- Job: keep water jets (IP45) from passing a drone's cover where a camera bar looks through it.
- The bar's face is 71 x 12 mm and lies 1.35 mm behind the cover's flat inner face.
- From the bar's middle: two lens barrels, 9.7 mm across, stand at ±30 mm; two ranger barrels, 8.7 mm across, at ±5.2 mm. All pass through into the cover's windows.
- The bar's two screw heads are sunk below its face.
- This part is fitted to the bar before the cover closes, and must stay put meanwhile.
- Needed: 4,000 a year.

The gap is 1.35 mm and varies with two mouldings, so the seal has to be soft. I use closed-cell foam 2 mm thick: the cover squeezes it by a third, which seals without bending cover or bar. It is self-adhesive and stays on the bar until the cover is on.

A flat shape with straight walls can be die-cut from sheet. The outline is 76 x 16 mm with 3 mm corners, which leaves 3 mm of foam round each lens. The bar's face backs only the inner 0.5 to 1 mm of it, so the seal must be tested with a jet. The lens windows are 10 mm across, 0.15 mm clear of the barrels all round, so the foam doesn't drag over the glass. The two ranger barrels stand only 1.7 mm apart. A strip that thin would tear, so they share one slot of 19.4 x 9 mm.

The model, in OpenSCAD:

```openscad
// Bar gasket.

$fn = 96;

LENS_D = 10;
RANGER_D = 9;
RANGER_PITCH = 10.4;
BAR_H = 12;
SHORT_BASE = 60;
GASKET_T = 2;
BAR_GASKET = [
    [SHORT_BASE + 16, BAR_H + 4],
    [
        [LENS_D, LENS_D, -SHORT_BASE / 2],
        [RANGER_PITCH + RANGER_D, RANGER_D, 0],
        [LENS_D, LENS_D, SHORT_BASE / 2]
    ]
];

module slot(length, width) {
    hull()
        for (side = [-1, 1])
            translate([side * (length - width) / 2, 0])
                circle(d = width);
}

// Closed-cell foam round the lenses; the cover squeezes it by a third
module foam_gasket(size, windows) {
    linear_extrude(GASKET_T)
        difference() {
            offset(r = 3)
                offset(delta = -3)
                    square(size, center = true);
            for (window = windows)
                translate([window[2], 0])
                    slot(window[0], window[1]);
        }
}

foam_gasket(BAR_GASKET[0], BAR_GASKET[1]);
```
